One side of a drone's landing gear: two legs and what joins them at the ground. It lies in a plane that leans 8 degrees, feet outward. In that plane u runs rearward and v up, from a point 18 mm above the ground.

- Front socket, bore 22.2: mouth at (-273, 394), seat to (-253, 433). One M5 cross bolt at (-267, 405).
- Rear socket, same bore: mouth at (272, 208), seat to (261, 258). M5 cross bolts at (264, 243) and (270, 219).
- Both sockets come loose: each goes on the tube first, then bolts up to the frame.
- Rubber feet, 42 long, clamp on straight lengths at u = -310 and 278, v = 0.
- A crossbar's clamp, 56 long, grips at (-209, 64).
- Only the feet may touch level ground.
- Worst landing: 505 N on this side alone, plus shock.
- 4,000 a year, used in wet fields.

Both legs and the runner lie in one plane, so a single bent tube can do the whole job without welds. I choose 22 x 1.5 mm in 6061, which slides into the sockets with 0.2 mm to spare.

Between the feet the tube arches 102 mm up. That keeps its middle off the ground, and the arch's front slope passes through the crossbar's point with room for the clamp. The front knee lies about 95 mm from the foot's load: 253 N x 95 mm over 464 mm³ is 52 MPa. T6 yields near 240, so over fourfold remains for shock.

All bends share a 45 mm radius, so one former serves. It leaves 44 mm straight at the rear foot, just enough. At about twice the diameter, hard tube would crack, so it is bent over a mandrel while freshly solution-treated and still soft, and aged to T6 afterwards. The bolt holes are drilled last, then it is anodised.

Water that gets in at the sockets runs to the two low places at the feet, and without a way out it would stand there. So the tube has a 4 mm hole in its underside beside each foot, at u = -284 and 252, drilled with the bolt holes. Both holes lie 3 mm clear of the rubber.

The part in FreeCAD (millimetres):

```python
"""Skid. Both legs and the arched runner of one side, bent in one plane."""

import math
import FreeCAD as App
import Part
from FreeCAD import Vector

X, Y, Z = Vector(1, 0, 0), Vector(0, 1, 0), Vector(0, 0, 1)


def pos(x, y, z):
    return App.Placement(Vector(x, y, z), App.Rotation())


def rot(axis, angle):
    return App.Placement(Vector(0, 0, 0), App.Rotation(axis, angle))


def spot(place, x=0, y=0, z=0):
    return place.multVec(Vector(x, y, z))


def heading(place, x=0, y=0, z=0):
    return place.Rotation.multVec(Vector(x, y, z)).normalize()


FRAME_Z, FRAME_RAKE = 436, 11  # the frame rises toward the nose
FRAME = pos(0, 0, FRAME_Z) * rot(X, -FRAME_RAKE)
BEAM_H = 60
NODE_X = 150
NODE_Y = 250
SKID_D, SKID_WALL, SKID_BEND_R, LEG_IN, LEG_SPLAY = 22, 1.5, 45, 3, 8
FRONT_RAKE, REAR_RAKE = 15, 24
# how far down the leg lie the tube's end and the bolts
FRONT_TOP, FRONT_BOLTS = 8, [40]
REAR_TOP, REAR_BOLTS = 88, [128, 104]


def lean(rake):
    """In the node, z up the leg."""
    return pos(-LEG_IN, 0, -BEAM_H / 2) * rot(Y, -LEG_SPLAY) * rot(X, -rake)


FRONT_LEG = FRAME * pos(NODE_X, -NODE_Y, 0) * lean(FRONT_RAKE)
REAR_LEG = FRAME * pos(NODE_X, NODE_Y, 0) * lean(REAR_RAKE) * rot(X, 2 * REAR_RAKE)
SKID_Z, ARCH_RISE, KNEE_RISE, REAR_KINK = 18, 102, 120, 156
SKID_RUNNER = [(-366, 0), (-268, 0), (-174, ARCH_RISE), (120, ARCH_RISE), (238, 0), (372, 0)]
SKID_NORMAL = heading(FRONT_LEG, x=1)
SKID_X = Z.cross(SKID_NORMAL)
SKID = App.Placement(
    Vector((FRONT_LEG.Base - Z * SKID_Z).dot(SKID_NORMAL) / SKID_NORMAL.x, 0, SKID_Z),
    App.Rotation(SKID_X, SKID_NORMAL.cross(SKID_X), SKID_NORMAL, "ZXY"),
)
SKID_ENDS = [SKID.inverse() * leg for leg in (FRONT_LEG, REAR_LEG)]
KNEE = spot(SKID_ENDS[0], z=(KNEE_RISE - SKID_ENDS[0].Base.y) / heading(SKID_ENDS[0], z=1).y)
SKID_PATH = [
    spot(SKID_ENDS[0], z=-FRONT_TOP),
    KNEE,
    *[Vector(x, y, 0) for x, y in SKID_RUNNER],
    spot(SKID_ENDS[1], z=-REAR_KINK),
    spot(SKID_ENDS[1], z=-REAR_TOP),
]
# holes: at, along, d, depth
SKID_HOLES = [
    (spot(end, SKID_D / 2, 0, -bolt), Vector(0, 0, -1), 5.1, SKID_D + 2)
    for end, bolts in zip(SKID_ENDS, (FRONT_BOLTS, REAR_BOLTS))
    for bolt in bolts
]
SKID_DRAINS = [(Vector(u, -SKID_D / 2, 0), Y, 4, SKID_WALL + 2) for u in (-284, 252)]  # through the lower wall only, beside the feet


def fillet_polyline(points, radius):
    edges = []
    start = points[0]
    for before, corner, after in zip(points, points[1:], points[2:]):
        u = (before - corner).normalize()
        v = (after - corner).normalize()
        half = u.getAngle(v) / 2
        setback = radius / math.tan(half)
        bend_start = corner + u * setback
        bend_end = corner + v * setback
        bend_mid = corner + (u + v).normalize() * (radius / math.sin(half) - radius)
        edges.append(Part.LineSegment(start, bend_start).toShape())
        edges.append(Part.Arc(bend_start, bend_mid, bend_end).toShape())
        start = bend_end
    edges.append(Part.LineSegment(start, points[-1]).toShape())
    return Part.Wire(edges)


def sweep_circle(path, radius, place):
    profile = Part.Wire([Part.makeCircle(radius)])
    profile.Placement = place
    return path.makePipeShell([profile], True, False)


def drill(shape, holes):
    tools = [
        Part.makeCylinder(d / 2, depth + 0.5, at - along * 0.5, along)
        for at, along, d, depth in holes
    ]
    return shape.cut(tools)


points = [Vector(p.x, p.y, 0) for p in SKID_PATH]
path = fillet_polyline(points, SKID_BEND_R)
along = (points[1] - points[0]).normalize()
tube_end = App.Placement(points[0], App.Rotation(Z.cross(along), Z, along, "ZXY"))
tube = sweep_circle(path, SKID_D / 2, tube_end).cut(sweep_circle(path, SKID_D / 2 - SKID_WALL, tube_end))

result = drill(tube, SKID_HOLES + SKID_DRAINS)
Part.show(result)
```
